A technician reaches the relay, contactor and fan of a benchtop furnace by taking off its right-hand cover, with hand tools, while the furnace stands on its feet. Design that cover, for 400 furnaces a year. In mm: x from centre, y back from the front, z above the bench.

- Front frame: flat at x 208.5, y 3 to 28; screws at y 15, z 60, 290, 520
- Base: underside z 15; rear wall y 477, screws at x 197, z 50, 150
- Top cover rests at z 553.5, screws at x 197, y 60, 240, 420
- Rear cover at y 478.5, screws at x 197, z 185, 355, 525
- These stay on: 30 mm feet at x 185, y 55 and 435; 8 mm screw heads at y 15, z 392 and 408
- A 160 °C casing stands 41 mm inside; fan air rises between and leaves at the rear
- Outside at most 65 °C, wiped with 70% ethanol
- 230 V wiring inside; the base is earthed, and the cover must be earthed through its screws

This cover must come straight off sideways without disturbing anything else. It is one sheet of 1.5 mm DC01, laser-cut, bent and powder coated for wiping.

Top, bottom and rear edges turn in by 24 mm, which stiffens the sheet and gives the neighbouring covers something to screw into. The front edge stays plain and lies flat on the frame. Top and bottom rims start at y = 30 mm, 2 mm behind the frame's flange.

All eleven screws go in from outside: three into the frame, two into the base's rear wall, and three each through top and rear covers.

The two screws into the base also earth the cover. Powder coat insulates: on coated seats, a loose 230 V wire could leave the cover live. So an 8 mm circle round each of these two holes is masked on the outside before coating, and the 6.6 mm heads bear on bare steel. A 0.7 mm ring stays bare round each head and may rust, so the technician cleans both seats before refitting the cover.

The bottom rim runs under the base, where the feet are. Its 32 mm cut-outs are open towards the inside, so the rim slides away past the 30 mm feet. Two 10 mm holes pass over the 8 mm screw heads that stay in the frame.

There are no vents in the sheet, so the cooling air keeps rising behind it. The 65 °C limit is still to be tested.

The part in FreeCAD (millimetres):

```python
"""Right side."""

import FreeCAD as App
import Part
from FreeCAD import Vector

LEFT, RIGHT, BACK, DOWN, UP = Vector(-1, 0, 0), Vector(1, 0, 0), Vector(0, 1, 0), Vector(0, 0, -1), Vector(0, 0, 1)

T, R = 1.5, 1.5  # thickness, inner bend radius
BEND, SEAM = T + R, 0.2
CLEAR, PILOT = 4, 2.8  # holes for tapping screws of 3.5
HALF, TOP, FOOT = 210, 555, 15
DEPTH = 480
LAP = 28
RIM = 24
SKIRT = FOOT - T  # the bottom rim lies under the base
SEAM_X = 197  # line of the cabinet's screws
FOOT_D, FEET = 30, [(Vector(185, y, FOOT), UP) for y in (55, 435)]
KEEPER_Z = (324, 343, 385, 415)
SIDE_SCREWS = ([(Vector(SEAM_X, DEPTH - T, z), BACK) for z in (50, 150)]  # these earth the cover: mask 8 mm circles outside before coating
               + [(Vector(HALF, 15, z), RIGHT) for z in (60, 290, 520)])  # the right side is the service cover: it comes off the standing furnace
TOP_SCREWS = [(Vector(SEAM_X, y, TOP), UP) for y in (60, 240, 420)]
COVER_SCREWS = [(Vector(SEAM_X, DEPTH, z), BACK) for z in (185, 355, 525)]
KEEPER_SCREWS = [(Vector(HALF, 15, z), RIGHT) for z in (KEEPER_Z[2] + 7, KEEPER_Z[3] - 7)]


def block(a, b):
    """A box between two corners, the low one first."""
    return Part.makeBox(b[0] - a[0], b[1] - a[1], b[2] - a[2], Vector(*a))


def holes(places, d, depth=12):
    return [Part.makeCylinder(d / 2, depth, p, way * -1) for p, way in places]


def bend(a, b, way):
    """Bends the sheet inward along its outer edge from a to b, which faces `way`."""
    edge = Part.makePolygon([a, b, b + LEFT * T, a + LEFT * T, a])
    return Part.Face(edge).revolve(a + LEFT * BEND, way.cross(LEFT), 90)


front, back = BEND, DEPTH - T
low, high = SKIRT, TOP - T

# corners of the flat wall, between the bends
front_low = Vector(HALF, front, low + BEND)
front_high = Vector(HALF, front, high - BEND)
back_low = Vector(HALF, back - BEND, low + BEND)
back_high = Vector(HALF, back - BEND, high - BEND)

side = block((HALF - T, front, low + BEND), (HALF, back - BEND, high - BEND))
side = side.multiFuse([
    bend(front_high, back_high, UP),
    bend(front_low, back_low, DOWN),
    bend(back_low, back_high, BACK),
    block((HALF - RIM, front, high - T), (HALF - BEND, back - T - SEAM, high)),
    block((HALF - RIM, front, low), (HALF - BEND, back - T - SEAM, low + T)),
    block((HALF - RIM, back - T, low), (HALF - BEND, back, high)),  # covers the ends of the other two
]).removeSplitter()

for z in (SKIRT, TOP - T - BEND):  # room for the front frame
    side = side.cut(block((-HALF, 0, z), (HALF, LAP + 2, z + BEND)))

side = side.cut(
    holes(SIDE_SCREWS, CLEAR)
    + holes(KEEPER_SCREWS, 10)  # two screw heads in the frame, and the feet, stay on when the side comes off
    + holes(FEET, FOOT_D + 2)
    + holes(TOP_SCREWS + COVER_SCREWS, PILOT)
)

result = side.removeSplitter()
Part.show(result)
```
